An ocean instrument is tied to its anchor by thin steel plates that are later corroded through by an electric current, so each plate must be held without touching other metal. This part is the insulating pin in a plate's eye. The plate is 0.8 mm thick with eyes 14.1 and 14.3 mm wide, and pulls sideways with up to 680 N for 60 days in sea water. A steel sleeve, 10 mm outside, runs through the pin and takes the bolt's preload, under an 18 mm washer. At the anchor end the sleeve is 8.1 mm long and stands on a steel lug, which the plate must clear by about 2 mm. At the upper end the pin also enters a plastic block, in a seat 14 mm wide and 4.5 mm deep. One design should serve both ends, 200 a year.

The plate's edge presses on the pin with 680 / (0.8 × 13.9) = 61 MPa. Acetal yields at about that stress and would creep within 60 days, so the pin is phenolic laminate, turned from rod and parted off.

The barrel is 13.9 mm across, which enters both eyes and the block's seat. It is 5 mm long: in the block, 4.2 mm sits in the seat and 0.8 mm fills the plate; on the lug, it leaves the plate room to hang clear of the steel. A 0.5 mm lead-in helps it through the eye.

The flange is 20 mm across and 3 mm thick. It is wider than both the eye and the washer, so the plate can neither slip off nor touch the washer.

With a 10.1 mm bore the sleeve backs the 1.9 mm wall closely. The total length of 8 mm is 0.1 mm less than the lower sleeve, so that bolt never crushes the pin.

The model, in OpenSCAD:

```openscad
// Bobbin.

$fn = 96;

lead_in = 0.5;
hanger_seat = 14;
bobbin_flange_d = 20;
bobbin_d = hanger_seat - 0.1;
bobbin_bore = 10.1;
bobbin_step = 5;
bobbin_l = 8;

// A closed outline; its points are (radius, height).
bobbin_profile = [
    [bobbin_d / 2 - lead_in, 0],
    [bobbin_d / 2, -lead_in],
    [bobbin_d / 2, -bobbin_step],
    [bobbin_flange_d / 2, -bobbin_step],
    [bobbin_flange_d / 2, -bobbin_l]
];

module bobbin() {
    rotate_extrude()
        polygon(concat(
            [[bobbin_bore / 2, 0]],
            bobbin_profile,
            [[bobbin_bore / 2, -bobbin_l]]
        ));
}

bobbin();
```
